A hooded camera is to stand on the sheet roof of an inspection vehicle, and someone with a hex key must be able to tilt it by at least 40° up and down and leave it there. Please design what holds it.

The camera is 66 mm wide and weighs 0.24 kg. Each side has three M4 threads in an upright row, 13.5 mm apart; the middle pair is the tilt axis. As it tilts, its lower front corner sweeps a radius of 38 mm round that axis. The roof has two M5 threads, 34 mm apart across the view and centred under the camera; their button heads are 2.75 mm high. Jolts of 5 g load it with 12 N. It is out in the rain. Two a vehicle, so 100 a year.

The camera has threads on both sides, so a U with a leg on each side holds it without a twist. It is folded from 2 mm DC01 after laser cutting, with 66 mm between the legs. Its 30 mm wide base takes the two roof screws.

The tilt axis stands 45 mm above the roof. The camera's corner comes down to 7 mm, and base and screw heads take 4.75 mm of that.

Each leg ends in a disc of 21 mm radius, with a hole for the middle screw and two curved slots at 13.5 mm for the others. The slots span 88° and are 4.5 mm wide, which gives an M4 screw 45° each way. The outer screws clamp well away from the axis, so friction holds the camera through a jolt. The bracket is powder coated black.

The part in build123d (millimetres):

```python
"""Camera bracket."""

import math
from build123d import *

SKIN_T, BOX_T, HULL_T = 1.5, 2, 3  # covers; box frame and brackets; hull and fenders
BEND_R = {SKIN_T: 1.5, BOX_T: 2, HULL_T: 4}  # inside radius for each thickness
CLEAR = {3: 3.4, 4: 4.5, 5: 5.5, 6: 6.6, 8: 9, 10: 11}  # clearance holes
CAMERA_W = 66
CAMERA_RISE = 45
CAMERA_SCREW_R = 13.5
CAMERA_TILT = 45
BRACKET_W, BRACKET_R, BRACKET_SCREW_X = 30, 21, 17
MIN = Align.MIN
MID = Align.CENTER
STANDING = (MID, MID, MIN)
SIDES = (1, -1)  # left, right


def edge(origin, off, up=(0, 0, 1)):
    """A plane on the sheet's underside at an edge: Y points off the edge, Z through the sheet."""
    return Plane(origin, Vector(off).cross(Vector(up)), up)


def bend_axis(root, t, angle):
    return Axis(root.from_local_coords((0, 0, t + BEND_R[t] if angle > 0 else -BEND_R[t])), root.x_dir * math.copysign(1, angle))


def past_bend(root, t, angle, length=0):
    """The plane in which the sheet runs on after a bend at root; a positive angle folds toward Z."""
    axis = bend_axis(root, t, angle)
    turned = lambda way: way.rotate(axis, abs(angle))
    origin = Vector(Vertex(root.origin).rotate(axis, abs(angle)).center())
    through = turned(root.origin + root.z_dir) - turned(root.origin)
    return Plane(origin + through.cross(root.x_dir) * length, root.x_dir, through)


def flange(root, x0, x1, t, angle, leg):
    """A bend from x0 to x1 along root's edge, and the leg after it: a length, or an outline."""
    with BuildPart() as folded:
        with BuildSketch(Plane(root.from_local_coords(((x0 + x1) / 2, 0, t / 2)), root.x_dir, root.y_dir)):
            Rectangle(x1 - x0, t)
        revolve(axis=bend_axis(root, t, angle), revolution_arc=abs(angle))
        run = past_bend(root, t, angle)
        with BuildSketch(run):
            if isinstance(leg, Sketch):
                add(leg)
            else:
                Polygon(*(leg if isinstance(leg, list) else [(x0, 0), (x1, 0), (x1, leg), (x0, leg)]), align=None)
        extrude(amount=t, dir=run.z_dir)
    return folded.part


def drill(places, d, depth=12):
    """Round holes through the sheet at the given places."""
    with Locations(*places):
        Cylinder(d / 2, depth, mode=Mode.SUBTRACT)


def bracket_leg(lean, rise, turn):
    """A leg with the pivot hole, and a curved slot for each clamp screw."""
    with BuildSketch() as leg:
        Polygon((-BRACKET_W / 2, 0), (BRACKET_W / 2, 0), (BRACKET_W / 2, 10), (-BRACKET_W / 2, 10), align=None)
        along = Vector(lean, rise - 10).normalized()
        across = Vector(along.Y, -along.X) * (BRACKET_W / 2)
        with BuildLine():
            Polyline((-BRACKET_W / 2, 10), (BRACKET_W / 2, 10), Vector(lean, rise) + across, Vector(lean, rise) - across, close=True)
        make_face()
        with Locations((lean, rise)):
            Circle(BRACKET_R)
            Circle(CLEAR[4] / 2, mode=Mode.SUBTRACT)
        for middle in (turn + 90, turn - 90):
            SlotArc(CenterArc((lean, rise), CAMERA_SCREW_R, middle - CAMERA_TILT + 1, 2 * CAMERA_TILT - 2), CLEAR[4], mode=Mode.SUBTRACT)
    return leg.sketch


def u_bracket(lean, rise, turn):
    half, back = CAMERA_W / 2 - BEND_R[BOX_T], BEND_R[BOX_T] + BOX_T
    with BuildPart() as bracket:
        Box(2 * half, BRACKET_W, BOX_T, align=STANDING)
        for side in SIDES:
            add(flange(edge((side * half, 0, 0), (side, 0, 0)), -BRACKET_W / 2, BRACKET_W / 2, BOX_T, 90, bracket_leg(side * lean, rise - back, turn)))
        drill([(side * BRACKET_SCREW_X, 0) for side in SIDES], CLEAR[5])
    return bracket.part


with BuildPart() as bracket:
    add(u_bracket(0, CAMERA_RISE, 0))

result = bracket.part
```
